A round cleaning robot wears a formed ABS band round its base, and six of these hold it; that makes 300 a year. Take the machine's upright axis and the floor as datum. The base plate's top face is at 102 mm and its rim at radius 330 mm. For each bracket it has one clearance hole for an M4 screw from below, at radius 310 mm. The band's inner face leans slightly, from radius 342 mm at a height of 110 mm to about 336 mm near its top at 224 mm, and no fastener may show on it. In the worst case one bracket alone takes a 70 N push.

With no visible fastener allowed, the bracket is glued to the band and screwed to the plate. ABS bonds well to ABS, and printing follows the band's curve and slope without a tool. The shape needs supports under its pad.

The pad is 40 mm wide and 60 mm high, and lies 0.1 mm off the band for the glue. It begins at radius 330 mm, the plate's rim, and is 8 to 12 mm thick. A foot 24 mm wide and 11 mm thick reaches inward over the hole. Its 5 mm bore is 9 mm deep, for an M4 insert 8 mm long, and stays closed on top.

A sloping web joins the two. With 70 N at the pad's upper edge, the web's 24 x 14 mm root sees 70 x 59 / 784 = 5.3 MPa, which is low for printed ABS. The foot works harder. An inward push tips it about its inner edge, 10 mm from the screw, and pulls the insert with 70 x 70 / 10 = 490 N, which is 3.9 MPa of shear round its 5 x 8 mm body. Beside the bore, 19 x 11 mm of foot are left, and see 70 x 70 / 383 = 12.8 MPa. Printed solid, with its layers level, the foot bears both.

The model, in FreeCAD:

```python
"""Band bracket."""

import FreeCAD as App
import Part
from FreeCAD import Vector

WALL = 4
SLIT_LOW = 228
BAND = [(346, 110), (340, SLIT_LOW), (322, SLIT_LOW)]
BRACKET_R = 310
BASE_Z, BASE_T, BASE_R = 96, 6, 330
BASE_TOP = BASE_Z + BASE_T


def profile(points, y=0):
    """A face in the XZ plane, moved to y."""
    corners = [Vector(px, y, pz) for px, pz in points]
    return Part.Face(Part.makePolygon(corners + corners[:1]))


def band_section(depth):
    """Half the section of all that lies so deep inside the lower band."""
    (foot, low), (shoulder, top), _ = BAND
    return profile([
        (0, low),
        (foot - depth, low),
        (shoulder - depth * (1 - (foot - shoulder) / (top - low)), top - depth),
        (0, top - depth),
    ])


def block(x, y, z):
    """A box between limits."""
    return Part.makeBox(x[1] - x[0], y[1] - y[0], z[1] - z[0], Vector(x[0], y[0], z[0]))


def about(width):
    return -width / 2, width / 2


def rod(d, low, high, at=(0, 0)):
    return Part.makeCylinder(d / 2, high - low, Vector(at[0], at[1], low))


# Plate that follows the inside of the band
section = band_section(WALL + 0.1)
section.rotate(Vector(0, 0, 0), Vector(0, 0, 1), -90)
plate = section.revolve(Vector(0, 0, 0), Vector(0, 0, 1), 180)
plate = plate.common(block((BASE_R, 400), about(40), (BASE_TOP + 10, BASE_TOP + 70)))

# Foot with its gusset
foot = profile([
    (BRACKET_R - 10, BASE_TOP),
    (BASE_R + 2, BASE_TOP),
    (BASE_R + 2, BASE_TOP + 50),
    (BRACKET_R + 8, BASE_TOP + 11),
    (BRACKET_R - 10, BASE_TOP + 11),
], y=-12).extrude(Vector(0, 24, 0))

part = plate.fuse(foot).removeSplitter()
part = part.cut(rod(5, BASE_TOP, BASE_TOP + 9, (BRACKET_R, 0)))

result = part
Part.show(result)
```
